A toy drone's nose camera sits in a small tilting housing, and this part closes the housing from behind and carries the camera module. Taking the tilt axis as datum, the joint face is 3.6 mm behind it, where the housing is 15.9 mm wide and 13.5 mm high. The housing's cavity is 11.4 mm high there, and it has 3.2 mm bosses with 1.1 mm pilots at 5.5 mm left, 3 mm up and 5.5 mm right, 3 mm down. The module's board, 7.4 × 9.2 mm, has its rear face 2.6 mm behind the axis and is glued on. The housing swings 90° in front of a wall 8.9 mm behind the axis, and the aircraft must survive a 1.5 m drop. Yearly need: 100,000.

Swinging past a wall at 8.9 mm decides the outside: the back ends 6.5 mm behind the axis, and its 4.2 mm rounded edges keep the sweep to about 7.8 mm.

A block 6.6 mm wide and 11.1 mm high steps 1 mm into the cavity. It fits between the bosses, sets the height with 0.15 mm of play, and its face is the seat for the module's board. Left solid, the middle would be 3.9 mm thick and would sink, so a 4.8 × 9 mm pocket cores it out. The board bridges that pocket and is glued to the lands on both sides.

Two 1.4 mm tapping screws go into the bosses. Their heads sit in 3.1 mm counterbores, on 1 mm of plastic, so they stay within the swing. Smaller pockets beside the screws keep the wall even. ABS is moulded and parted at the joint face, with no slides.

CAD program (build123d, mm):

```python
"""Camera back."""

import math
from build123d import *

WALL = 1
DRAFT = 1
CAMERA_W, CAMERA_H, CAMERA_D, CAMERA_R, CAMERA_EDGE = 16, 14, 13, 4.2, 1.2
CAMERA_BACK = 3.6  # the back's joint, behind the axis
CAMERA_SCREWS = [(5.5, 3), (-5.5, -3)]  # (x, z)
CLEAR_D = 1.7
HEAD_ROOM = 3.1
UP = (Align.CENTER, Align.CENTER, Align.MIN)


def lean(height, angle=DRAFT):
    return height * math.tan(math.radians(angle))


def block(x0, x1, y0, y1, start, end, taper=0.0, radius=0.0):
    """A box drawn at height start, with that corner radius; it narrows toward end by the taper, or widens if that is negative."""
    grow = lean(abs(end - start), max(-taper, 0))
    wide, narrow = (end, start) if taper < 0 else (start, end)
    size = (abs(x1 - x0) + 2 * grow, abs(y1 - y0) + 2 * grow)
    with BuildPart() as box:
        with BuildSketch(Plane(((x0 + x1) / 2, (y0 + y1) / 2, wide), x_dir=(1, 0, 0), z_dir=(0, 0, narrow - wide))):
            if radius:
                RectangleRounded(*size, radius + grow)
            else:
                Rectangle(*size)
        extrude(amount=abs(end - start), taper=abs(taper))
    return box.part


def post(x, y, d, start, end, taper=0.0):
    """A round pin of diameter d at height start; it narrows toward end by the taper."""
    radii = [d / 2, d / 2 - lean(abs(end - start), taper)][::1 if end > start else -1]
    with BuildPart() as pin, Locations((x, y, min(start, end))):
        if taper:
            Cone(*radii, abs(end - start), align=UP)
        else:
            Cylinder(d / 2, abs(end - start), align=UP)
    return pin.part


def plan(points, start, end):
    """An outline of (x, y) points, drawn up from start to end."""
    with BuildPart() as prism:
        with BuildSketch(Plane.XY.offset(start)):
            with BuildLine():
                Polyline(*points, close=True)
            make_face()
        extrude(amount=end - start, dir=(0, 0, 1))
    return prism.part


def camera_block(wall=0.0):
    """The housing's rounded outside; it narrows both ways from the axis."""
    with BuildPart() as body:
        with BuildSketch(Plane.YZ) as profile:
            half_d, half_h, drop = CAMERA_D / 2 - wall, CAMERA_H / 2 - wall, lean(CAMERA_D / 2, 1.5)
            Polygon((-half_d, drop - half_h), (0, -half_h), (half_d, drop - half_h), (half_d, half_h - drop), (0, half_h), (-half_d, half_h - drop), align=None)
            fillet([v for v in profile.vertices() if abs(v.X) > 1], CAMERA_R - wall)
        side = CAMERA_W / 2 - wall
        extrude(amount=side + 0.1, both=True)
        fillet([e for e in body.edges() if abs(e.center().X) > side], CAMERA_EDGE - wall)
        add(plan([(side - 0.15, -8), (side, 0), (side - 0.15, 8), (0.15 - side, 8), (-side, 0), (0.15 - side, -8)], -9, 9), mode=Mode.INTERSECT)
    return body.part


def along_y(shape):
    """Lays a body drawn about z along the lens axis: its z becomes y."""
    return shape.rotate(Axis.X, -90)


with BuildPart() as back:
    add(camera_block())
    add(block(-9, 9, -9, CAMERA_BACK, -9, 9), mode=Mode.SUBTRACT)
    add(along_y(block(-3.3, 3.3, -5.55, 5.55, CAMERA_BACK, CAMERA_BACK - 1, 3)))  # locates in the shell
    add(along_y(block(-2.4, 2.4, -4.5, 4.5, CAMERA_BACK - 1, CAMERA_BACK + 1.3, 3)), mode=Mode.SUBTRACT)
    for x, z in CAMERA_SCREWS:
        add(along_y(block(x - 1.3, x + 1.3, -0.1 * z, 1.4 * z, CAMERA_BACK - 0.1, CAMERA_BACK + 1.5, 3)), mode=Mode.SUBTRACT)  # cored beside each screw
        add(along_y(post(x, -z, CLEAR_D, 0, 9)), mode=Mode.SUBTRACT)
        add(along_y(post(x, -z, HEAD_ROOM, CAMERA_BACK + WALL, 9)), mode=Mode.SUBTRACT)

result = back.part
```
